At each end of a glass lifter's frame, an upright pipe stands on a sleeve, and a horizontal pipe meets the upright a little higher. The sleeve reaches inward past the upright, and the load tube inside can press on its inner end. This part fills the corner and carries that load.

From the frame's middle (x) and the sleeve's axis (z), all in one upright plane:
- Sleeve: 60.3 mm outside, from x 558 to 688.
- Upright: 32 mm pipe at x 635.
- Horizontal pipe: 32 mm with a 3 mm wall, axis at z 80. It holds the lifter's vacuum, so its joint with the upright is welded airtight all round.
- Load: 2.3 kN downward at the sleeve's inner end.
- It is welded to all three; 300 a year.

Without a tie here, 2.3 kN at the sleeve's inner end would act 77 mm from the upright's axis and bend its joint with 177 N m. A plate between sleeve and horizontal pipe takes the force straight up instead.

The corner is 33.85 mm high. The plate runs 59 mm inward from the upright, to 2 mm short of the sleeve's end, so that it stands right above the load. At 8 mm thick, and 51 mm long where it is welded to sleeve and horizontal pipe, it sees 2,300 / (51 × 8) = 5.6 MPa on average and about four times that at its free edge, near the load, so S235 is more than enough.

It is laser-cut with three straight edges to weld. The free edge is hollowed by 4 mm in an arc. The plate is the same on both faces, so one part serves both ends of the frame.

The plate's two corners at the upright are cut off by 8 mm at 45°. Left square, they would stand where the pipe joints' weld beads lie, each about 4 mm high, and the plate wouldn't seat. The cuts pass 8 / √2 = 5.7 mm from the corners and clear the beads. The horizontal pipe's bead must run on under the plate to be airtight, so it is welded first.

CAD program (build123d, mm):

```python
"""Gusset. Fills the corner between sleeve, upright (leg) and horizontal pipe (rail).

Origin in its lower inner corner, at x 560 and z 30.15 of the frame; x runs to the upright, y upward, and z through the thickness.
"""

from build123d import *

PIPE_D = 32
RAIL_Z = 80
LEG_X = 635
SLEEVE_D = 60.3
GUSSET_T, GUSSET_X, GUSSET_NOTCH = 8, 560, 4
GUSSET_SNIPE = 8                # cut off both corners at the upright, clear of the pipe joints' weld beads

width, height = LEG_X - PIPE_D / 2 - GUSSET_X, RAIL_Z - PIPE_D / 2 - SLEEVE_D / 2
with BuildPart() as gusset:
    with BuildSketch():
        with BuildLine():
            Polyline((0, 0), (width - GUSSET_SNIPE, 0), (width, GUSSET_SNIPE),
                     (width, height - GUSSET_SNIPE), (width - GUSSET_SNIPE, height), (0, height))
            ThreePointArc((0, height), (GUSSET_NOTCH, height / 2), (0, 0))
        make_face()
    extrude(amount=GUSSET_T)

result = gusset.part
```
